This is the moving surface behind a flying wing's right side, which steers the aircraft in pitch and roll by swinging 20° up and down. It has 580 mm of span between the side of a propeller notch, the datum, and the winglet; the hinge line is swept back 15.6°, 1.65 mm behind the wing's rear edge, which is 9.1 mm thick at the inner end and 5.1 mm at the tip, and the pins lie 1.1 mm under the top surface. Three hinges stand 64, 289 and 554 mm from the datum, with leaves 16 mm wide, 12 mm long and 0.8 mm thick, each held by two 2 mm rivets 9 mm apart and 5.5 mm behind the pin, rolled underneath over washers 5 mm across and 0.3 mm thick, and a horn at the first has a screw and a peg 17 and 24 mm behind it; the drive gives 0.49 N m, 1.5 at stall, the weather is damp, and 60 are needed a year.

A long, thin wedge has to be light and still hold rivets, so I rout it from solid cedar and paint it. At about 90 cm³ it weighs a little over 30 g, and it needs no skins or inner frame.

It's 577 mm in span, which leaves 1.5 mm at each end. The chord tapers from 49 to 27 mm. An 8° wedge with a 1.2 mm trailing edge makes the front 7.9 mm thick at the inner end, 1.2 less than the wing it follows, and 4.9 at the tip, where the two nearly match.

With the pins near the top, the lower front edge swings toward the wing when the surface goes down. The front face therefore leans back by 20°, the full travel.

The hinge leaves lie flush in pockets 0.8 mm deep. Pockets from below leave 2.4 mm of wood under each leaf, so the rivets clamp a fixed thickness wherever they stand. Two 3 mm holes take the horn's screw and peg.

CAD program (CadQuery, mm):

```python
"""Right elevon. The solid's origin lies on the pins' axis at the inner end, 1.5 mm outboard of the notch's side; -x runs along the hinge line toward the tip, y aft and z up.
ELEVON_X and HINGE_X count from the aircraft's middle, which lies 217 mm inboard of the notch's side."""

import math
import cadquery as cq

UPPER, LOWER = 1, -1
ROOT_X, TIP_X = 63.5, 797
NOSE_ROOT, NOSE_TIP = -2, 391  # leading edge
REAR_ROOT, REAR_TIP = 355, 560  # rear edge of the fixed wing
SECTION = {UPPER: (0, 1.15, 1.85, 2.7, 4, 5.7, 7, 7.75, 7.7, 6.9, 5.3, 3.4, 1.5), LOWER: (0, -0.75, -1.17, -1.65, -2.35, -3.2, -3.7, -3.9, -3.75, -3.35, -2.7, -1.95, -1.2)}
SKIN = 0.25
ELEVON_X, ELEVON_CHORD = (218.5, 795.5), (49, 27)
ELEVON_EDGE = 1.2
ELEVON_WEDGE = 8
ELEVON_BEVEL = 20
ELEVON_NOSE = 0.7
HINGE_X = (281, 506, 771)
HINGE_AFT, KNUCKLE_R = 1.65, 1.1  # the pins lie this far behind the wing, and one knuckle's radius under its top
LEAF_W, LEAF_L, LEAF_T, LEAF_PLAY, POCKET_R = 16, 12, 0.8, 0.3, 1.6
RIVET_HOLE, RIVET_PITCH, RIVET_AT = 2.1, 9, 5.5  # two rivets pass through every leaf and its wood; their heads dot the elevon's top
RIVET_WOOD = 2.4
RIVET_ROOM = 3.7
HORN_X = HINGE_X[0]
HORN_HOLES = (17, 24)
HORN_HOLE_D = 3


def lead_y(x):
    return NOSE_ROOT + (NOSE_TIP - NOSE_ROOT) * (x - ROOT_X) / (TIP_X - ROOT_X)


def rear_y(x):
    return REAR_ROOT + (REAR_TIP - REAR_ROOT) * (x - ROOT_X) / (TIP_X - ROOT_X)


def chord(x):
    return rear_y(x) - lead_y(x)


def hinge_point(x):
    return cq.Vector(x, rear_y(x) + HINGE_AFT, chord(x) * SECTION[UPPER][-1] / 100 + SKIN - KNUCKLE_R)


HINGE_WAY = (hinge_point(TIP_X) - hinge_point(ROOT_X)).normalized()
HINGE_SWEEP = math.degrees(math.atan2(HINGE_WAY.y, HINGE_WAY.x))
RIVETS = [(k * RIVET_PITCH / 2, RIVET_AT) for k in (-1, 1)]
WASHER_POCKET = (LEAF_W + 2 * LEAF_PLAY, 2 * (RIVET_AT + RIVET_ROOM), POCKET_R)


def along_hinge(x):
    """Distance along the hinge line from the elevon's inner end."""
    return (x - ELEVON_X[0]) / HINGE_WAY.x


def elevon_corners():
    """In the hinge's frame; both ends run fore and aft."""
    skew = math.tan(math.radians(HINGE_SWEEP))
    (x0, x1), (c0, c1) = ELEVON_X, ELEVON_CHORD
    return [(along_hinge(x) + v * skew, v) for x, v in ((x0, -ELEVON_NOSE), (x1, -ELEVON_NOSE), (x1, c1), (x0, c0))]


def elevon_planes():
    """The underside and the bevel under the hinge; each faces out of the wood."""
    _, _, outer, inner = (cq.Vector(*p, KNUCKLE_R - ELEVON_EDGE) for p in elevon_corners())
    along, wedge, bevel = (outer - inner).normalized(), math.radians(ELEVON_WEDGE), math.radians(ELEVON_BEVEL)
    under = cq.Plane(inner, along, cq.Vector(-along.y * math.sin(wedge), along.x * math.sin(wedge), -math.cos(wedge)))
    return under, cq.Plane((0, -ELEVON_NOSE, 0), (1, 0, 0), (0, -math.cos(bevel), -math.sin(bevel)))


KNUCKLE_ROOM = (LEAF_W + 4, 2 * KNUCKLE_R + 1.2)


def hinge_blocks(top, depth, width, length, radius):
    """A block with rounded corners at every hinge, reaching down from top."""
    return (
        cq.Workplane("XY", origin=(0, 0, top))
        .pushPoints([(along_hinge(x), 0) for x in HINGE_X])
        .rect(width, length)
        .extrude(-depth)
        .edges("|Z")
        .fillet(radius)
    )


def make_left_elevon():
    top = cq.Workplane("XY", origin=(0, 0, KNUCKLE_R))
    elevon = top.polyline(elevon_corners()).close().extrude(-10)
    for plane in elevon_planes():
        elevon = elevon.cut(cq.Workplane(plane).rect(2000, 2000).extrude(20))
    # pockets for the hinges' leaves
    elevon = elevon.cut(hinge_blocks(KNUCKLE_R, LEAF_T, LEAF_W + 2 * LEAF_PLAY, 2 * (LEAF_L + LEAF_PLAY), POCKET_R))
    # pockets for the rivets' washers
    elevon = elevon.cut(hinge_blocks(KNUCKLE_R - LEAF_T - RIVET_WOOD, 10, *WASHER_POCKET))
    # notches for the knuckles
    elevon = elevon.cut(hinge_blocks(10, 20, *KNUCKLE_ROOM, POCKET_R))
    return (
        elevon.copyWorkplane(cq.Workplane("XY", origin=(0, 0, KNUCKLE_R)))
        .pushPoints([(along_hinge(HORN_X), v) for v in HORN_HOLES])
        .hole(HORN_HOLE_D, 10)
        .copyWorkplane(cq.Workplane("XY", origin=(0, 0, KNUCKLE_R)))
        .pushPoints([(along_hinge(x) + u, v) for x in HINGE_X for u, v in RIVETS])
        .hole(RIVET_HOLE, 10)
    )


left = make_left_elevon()

result = left.mirror("YZ")
```
